- Outer skin of an oval insulated serving dish. It is seen, and it stands on the table.
- Datum: table plane at the dish's centre; x along the length, z up.
- A liner hangs inside, 357 × 257 mm outside, with its floor's underside at z = 18.5. Foam is cured in the gap and must be at least 12 mm thick.
- The liner's rim lies on this part at z = 99.6 and is then rolled round its edge, which must end on an oval of 399.8 × 299.8 mm.
- At each end a steel bracket, 1.5 mm thick and curved to an oval of 390 × 290 mm, is fixed to the wall from z = 72.5 to 89.5, within y = ±42.
- Each bracket brings in 112.5 N upward, acting at x = ±222.
- Washed by hand.
- 50,000 a year.

The brackets set the wall's oval and the liner sets the rim, so the free choices are sheet, foot and floor. I draw the shell from stainless 304 and buff it. At 0.5 mm it is a third of the bracket's thickness, the thinnest I accept for plain spot welds.

The blank is about 1.5 times the mean diameter, which one draw can manage. A foot radius of 22 mm lets the sheet flow, and the flange turns out over a 2.5 mm radius.

The floor is raised 5 mm inside a flat standing ring about 7 mm wide, so the dish rests on its border and not on its middle. That leaves 13 mm for foam above the panel.

Each grip load puts 112.5 × 27 = 3,000 N mm into the wall. The skin round the outer welds is the weak spot and has to be proved on a sample.

The model, in FreeCAD:

```python
"""Shell."""

import FreeCAD as App
import Part
from FreeCAD import Vector

HALF_LENGTH = 195
HALF_WIDTH = 145
HEIGHT, FOOT_R = 100, 22
OUTER_T, INNER_T = 0.5, 0.4  # sheet of the shell, and of the liner
RIM, FLANGE_R = 6, 2.5
BEAD = 2.2  # the liner's rim is hemmed round the shell's edge in a round bead, which hangs down
HELD = RIM - BEAD / 2  # where the flange inside a hem ends
PANEL, PANEL_RISE, PANEL_SLOPE = -38, 5, 8  # the floor is raised inside a standing ring
RING_R = 4
SEAT_Z = HEIGHT - INNER_T  # underside of the liner's flange
OVERRUN = 30  # forms run on this far past the sheet


def oval(grow, z):
    ellipse = Part.Ellipse(Vector(0, 0, z), HALF_LENGTH + grow, HALF_WIDTH + grow)
    return Part.Wire([ellipse.toShape()])


def drum(grow, bottom, top):
    return Part.Face(oval(grow, bottom)).extrude(Vector(0, 0, top - bottom))


def ring(part, grow, z):
    """The oval edge of that size at that height."""
    start = Vector(HALF_LENGTH + grow, 0, z)
    closed = [e for e in part.Edges if e.isClosed()]
    return min(closed, key=lambda e: (e.Vertexes[0].Point - start).Length)


def pan(t, top):
    panel = Part.makeLoft(
        [oval(PANEL + PANEL_SLOPE, t), oval(PANEL, t + PANEL_RISE)], True, True
    )
    part = drum(-t, t, top).cut(panel)
    part = part.makeFillet(FOOT_R - t, [ring(part, 0, t)])
    part = part.makeFillet(RING_R - t, [ring(part, PANEL + PANEL_SLOPE, t)])
    return part.makeFillet(RING_R + t, [ring(part, PANEL, t + PANEL_RISE)])


def shell_form(t, flange):
    z = SEAT_Z - OUTER_T + t
    part = pan(t, z).fuse(drum(flange, z, HEIGHT + OVERRUN))
    return part.makeFillet(FLANGE_R + t, [ring(part, 0, z)])


result = shell_form(0, HELD).cut(shell_form(OUTER_T, 2 * RIM))
Part.show(result)
```
